A delivery robot's top should look like one black glossy surface with its touchscreen. This part fills the area round the screen.

- It lies in a white plastic bed, 3 mm deep. At the foot of its border the bed is 484 × 390 mm, with corners R87 at the front and R67 at the rear; the border slopes outward by 5 mm over that depth.
- The screen's cover glass is 162 along the robot and 246 mm across, corners R6, 2 mm thick. It is centred 125 mm behind the bed's centre.
- Both must finish flush with the rim.
- Six flush screw heads in the bed are to be hidden, yet stay reachable for repair.
- Radio aerials lie under the bed.
- Indoor use with changes of 20 °C, daily wiping, papers and boxes put down on it.
- 400 a year.

Radio has to pass, so metal is out. Glass with a large cut-out could crack when a box is dropped on it. Black gloss acrylic lets radio through and comes with the finish already on it. Laser cutting makes both outlines without a tool.

The sheet is 2 mm thick, like the screen's glass, so one layer of 1 mm foam tape brings both flush in the 3 mm bed. The tape can be cut through when the screws must be reached.

The outline is 483 × 389 mm. The sheet's underside stands 1 mm above the bed, where the border has already sloped outward, so about 2 mm is free all round. Over 20 °C acrylic grows 483 × 0.00007 × 20 = 0.7 mm, or 0.35 mm at each end, which this gap takes. The screen's opening is 163 × 247 mm with R6.5, which leaves 0.5 mm all round. Alcohol wipes on the cut edges are still to be tested.

CAD program (FreeCAD, mm):

```python
"""Top glass. x is forward, y left, z up; the origin is on the floor, 1018 mm below the centre of the bed."""

import math
import FreeCAD as App
import Part
from FreeCAD import Vector

NOSE = 255
HEIGHT = 1021
CORNER_HALF = 205
CABIN_HALF = 208
CORNERS = {1: (157.5, 100), -1: (175, 80)}  # front and rear: x of the centre, radius
GLASS_INSET = 13
GLASS_T = 2
SCREEN_X = -125
SCREEN_GLASS = (162, 246)


def end_edges(way, half, inset):
    """The front or rear half of the plan: a crowned side, a corner and a flat end, mirrored about the centre line."""
    x, radius = CORNERS[way]
    y, radius, top = CORNER_HALF - radius, radius - inset, half - inset
    first, last = 2 * math.atan((top - y - radius) / x), math.asin(min((NOSE - inset - x) / radius, 1))
    a, b, c = (Vector(way * (x + radius * math.sin(turn)), y + radius * math.cos(turn), 0) for turn in (first, (first + last) / 2, last))
    crown = radius + x / math.sin(first)  # radius of the crowned side
    middle = Vector(way * crown * math.sin(first / 2), top - crown * (1 - math.cos(first / 2)), 0)
    left = [(Vector(0, top, 0), middle, a), (a, b, c)]
    right = [[Vector(p.x, -p.y, 0) for p in reversed(points)] for points in reversed(left)]
    return [
        *(Part.Arc(*points).toShape() for points in left),
        Part.LineSegment(c, Vector(c.x, -c.y, 0)).toShape(),
        *(Part.Arc(*points).toShape() for points in right),
    ]


def plan(half, inset, z=0):
    """The whole plan of the skin at that half width, inset all round, lying at z."""
    edges = end_edges(1, half, inset) + end_edges(-1, half, inset)
    face = Part.Face(Part.Wire(Part.sortEdges(edges)[0]))
    return face.translated(Vector(0, 0, z))


glass = plan(CABIN_HALF, GLASS_INSET + 0.5, HEIGHT - GLASS_T).extrude(Vector(0, 0, GLASS_T))

length, width = SCREEN_GLASS[0] + 1, SCREEN_GLASS[1] + 1
screen = Part.makeBox(length, width, GLASS_T + 2, Vector(SCREEN_X - length / 2, -width / 2, HEIGHT - GLASS_T - 1))
screen = screen.makeFillet(6.5, [e for e in screen.Edges if e.BoundBox.ZLength > 1])

result = glass.cut(screen)
Part.show(result)
```
